This part brings 100 A from a conductor clamp to the upper contact of a pole-mounted fuse.

Datum: the axis of a vertical M8 bolt, at the part's underside.
- A silvered copper leaf 25 mm wide lies under the part, from 13 mm behind the bolt to 31 mm ahead, where it bends down.
- The clamp seats on an upright face 24 mm behind the bolt. Its own M8 bolt crosses 60.5 mm above the datum. The clamp is 28 mm high and has lips 30.6 mm apart.
- Both are carriage bolts with necks 8 mm square and 5 mm long.
- A porcelain end, 71 mm across with a 7 mm rim radius, has its axis 53 mm behind the bolt and its face 2.4 mm above the datum.
- The conductor pulls backward with 150 N at the clamp bolt.
- Outdoors, next to tinned brass. Yearly need: 30,000.

Bending, not current, sets the thickness. The pull acts 58 mm above the middle of the strip, so 8.7 N m reaches the lower bolt. A 30 x 5 mm copper strip with a 9 mm hole has 87.5 mm³ there: 99 MPa, which cold-rolled copper bears. At 3 mm it would be 276 MPa. Current is easy, at 100 / 105 mm² = 0.95 A/mm² beside a hole.

The strip is stamped in a progressive die, bent once and tinned. Square holes hold the bolt necks, so each nut is tightened with one spanner. The 30 mm width fits the clamp's lips and stops the clamp turning.

The bend has a 5 mm inside radius. Its 10 mm outside radius clears the porcelain's rim by about 1 mm. The flat leg runs 45 mm ahead of the bolt and so covers the whole flat of the leaf. The upright ends 2 mm above the clamp.

The part in FreeCAD (millimetres):

```python
"""Upper strap.

The origin is on the lower bolt's axis, at the middle of the strip's thickness:
2.5 mm above the brief's datum. x points ahead and z up.
"""

import math

import FreeCAD as App
import Part
from FreeCAD import Vector

SQUARE_HOLE = 9
STRAP_W, STRIP_CORNER = 30, 3
UPPER_STRAP, UPPER_STRAP_T, UPPER_CLAMP_Z = [(45, 0), (-21.5, 0), (-21.5, 74)], 5, 58


def strip_side(path, thickness, bend):
    """The side view of a strip that is bent along a path."""
    (end, level), (back, _), (_, top) = path
    outer = bend + thickness
    x = back - thickness / 2 + outer  # centre of the bend
    z = level - thickness / 2 + outer

    def arc(radius):
        d = radius * math.sqrt(0.5)
        return Part.Arc(Vector(x, 0, z - radius), Vector(x - d, 0, z - d), Vector(x - radius, 0, z)).toShape()

    def line(start, stop):
        return Part.makeLine(Vector(start[0], 0, start[1]), Vector(stop[0], 0, stop[1]))

    return Part.Face(Part.Wire([
        line((end, z - outer), (x, z - outer)),
        arc(outer),
        line((x - outer, z), (x - outer, top)),
        line((x - outer, top), (x - bend, top)),
        line((x - bend, top), (x - bend, z)),
        arc(bend),
        line((x, z - bend), (end, z - bend)),
        line((end, z - bend), (end, z - outer)),
    ]))


def strip(path, width, thickness, bend):
    """A bent strip with round corners."""
    side = strip_side(path, thickness, bend).translated(Vector(0, -width / 2, 0))
    part = side.extrude(Vector(0, width, 0))
    corners = [e for e in part.Edges if abs(e.Length - thickness) < 0.001]
    return part.makeFillet(STRIP_CORNER, corners)


strap = strip(UPPER_STRAP, STRAP_W, UPPER_STRAP_T, UPPER_STRAP_T)

# for DIN 603 necks
foot_hole = Part.makeBox(SQUARE_HOLE, SQUARE_HOLE, UPPER_STRAP_T,
                         Vector(-SQUARE_HOLE / 2, -SQUARE_HOLE / 2, -UPPER_STRAP_T / 2))
clamp_hole = Part.makeBox(UPPER_STRAP_T, SQUARE_HOLE, SQUARE_HOLE,
                          Vector(UPPER_STRAP[1][0] - UPPER_STRAP_T / 2, -SQUARE_HOLE / 2,
                                 UPPER_CLAMP_Z - SQUARE_HOLE / 2))

result = strap.cut(foot_hole).cut(clamp_hole)
Part.show(result)
```
